Needed: 200,000 a year of a part that hooks two compressed-air units from the front and presses them sideways onto a spacer between their ports. Distances run forward from the port axis and sideways from the centre plane.

- Recess in each unit: 15 mm high, 12 to 9.5 mm ahead. Its 35° wedge face runs from 5.5 to 7.25 mm off centre; the opposite wall is at 9.1 mm.
- Units: flat fronts at 12 mm; beside them, 39 mm rounds centred 24.5 mm off.
- Spacer: shoulder at 11.6 mm; an 8 × 8 mm nose, tapped M4, ends at 13 mm.
- Behind the units, two claws fixed to the spacer hold matching recesses by the same 35° wedges and take the backward push.
- Screw: M4 × 8 with a 7 mm socket head, pulling 1,000 N. It needs 5 mm of thread.
- Pressing force: above 345 N on each unit, the thrust at proof pressure.
- A gauge stands 27 mm ahead.
- Indoors, 5 to 50 °C.

The screw pulls backwards, but the units must move sideways, so the part carries two claws with 35° wedge faces. Each takes 500 N. With friction of 0.15, or 8.5°, that becomes 500/tan 43.5° = 527 N sideways, against the 345 N needed.

Nothing else may stop the clamp first. Its back stays 0.3 mm off the units and 0.7 mm off the spacer's shoulder. A pocket 1.4 mm deep leaves the same 0.7 mm over the nose, and the claw tips end 0.4 mm above the recess floors.

The head sits in an 8.2 mm well with 1.9 mm of metal beneath it. In shear that carries 1,000/(π × 7 × 1.9) = 24 MPa, little for aluminium A380. The 8 mm screw then has 5.4 mm in the thread.

Die casting forms claws, pocket, well and the 4.5 mm screw hole in one shot. All release to the front or back, so the die needs no slides and nothing is machined. Without draft, the screw hole and the upper and lower ends of the claws would drag in the die, so they have 2°: the hole widens from 4.5 mm under the screw's head to 4.63 mm at the pocket, and the claws narrow from 14.2 mm high at the root to 14.03 mm at the tips.

The model, in CadQuery:

```python
"""Clamp."""

import math
import cadquery as cq

SPACER = 8
BLOCK_Y = 12
DRAFT = 2  # of the screw hole and the claws' upper and lower ends
LIP = 1.5
WEDGE = 35
CLAW_W, CLAW_TIP, CLAW_Z, CLAW_BACK = 9, 9.9, 7.1, BLOCK_Y + 0.3
NOSE_Y = 13
CLAMP_Z, CLAMP_KNEE, CLAMP_FRONT, CLAMP_FACE, SCREW_SEAT, SCREW_WELL = 9.3, 14.5, 19.3, (11.2, 12), 15.6, 8.2
CLAMP_DRAW = 0.7  # room between clamp and spacer, so that the screw always bears on the wedges
FRONT = "XZ"


def tan(degrees):
    return math.tan(math.radians(degrees))


def claws():
    """Two wedge claws, in front of the bodies."""
    inner = lambda y: SPACER / 2 + LIP + (BLOCK_Y - y) * tan(WEDGE)
    tip_z = CLAW_Z - (CLAW_BACK - CLAW_TIP) * tan(DRAFT)
    drafted = (  # seen from the side, lower at the tips
        cq.Workplane("YZ")
        .workplane(offset=-CLAW_W)
        .polyline([(-CLAW_BACK, -CLAW_Z), (-CLAW_TIP, -tip_z), (-CLAW_TIP, tip_z), (-CLAW_BACK, CLAW_Z)])
        .close()
        .extrude(2 * CLAW_W)
    )
    return (
        cq.Workplane("XY")
        .workplane(offset=-CLAW_Z)
        .polyline([
            (inner(CLAW_TIP), -CLAW_TIP),
            (CLAW_W - 0.3, -CLAW_TIP),
            (CLAW_W - 0.1, -CLAW_BACK),
            (inner(CLAW_BACK), -CLAW_BACK),
        ])
        .close()
        .extrude(2 * CLAW_Z)
        .mirror("YZ", union=True)
        .intersect(drafted)
    )


clamp = (
    cq.Workplane(FRONT)
    .workplane(offset=CLAW_BACK)
    .rect(2 * CLAW_W, 2 * CLAMP_Z)
    .workplane(offset=CLAMP_KNEE - CLAW_BACK)
    .rect(2 * CLAW_W - 0.3, 2 * CLAMP_Z - 0.3)
    .workplane(offset=CLAMP_FRONT - CLAMP_KNEE)
    .rect(*CLAMP_FACE)
    .loft(ruled=True)
    .union(claws())
)

# room for the spacer's nose
nose = (
    cq.Workplane(FRONT)
    .workplane(offset=CLAW_BACK)
    .placeSketch(cq.Sketch().rect(SPACER + 1.2, 9.4).vertices().fillet(0.8))
    .extrude(NOSE_Y + CLAMP_DRAW - CLAW_BACK, taper=8)
)
well = (
    cq.Workplane(FRONT)
    .workplane(offset=SCREW_SEAT)
    .circle(SCREW_WELL / 2)
    .extrude(CLAMP_FRONT - SCREW_SEAT, taper=-4)
)
bore = (
    cq.Workplane(FRONT)
    .workplane(offset=CLAW_BACK)
    .circle(4.5 / 2 + (SCREW_SEAT - CLAW_BACK) * tan(DRAFT))  # narrows to 4.5 under the screw's head
    .extrude(SCREW_SEAT - CLAW_BACK, taper=DRAFT)
)

result = clamp.cut(nose).cut(well).cut(bore)
```
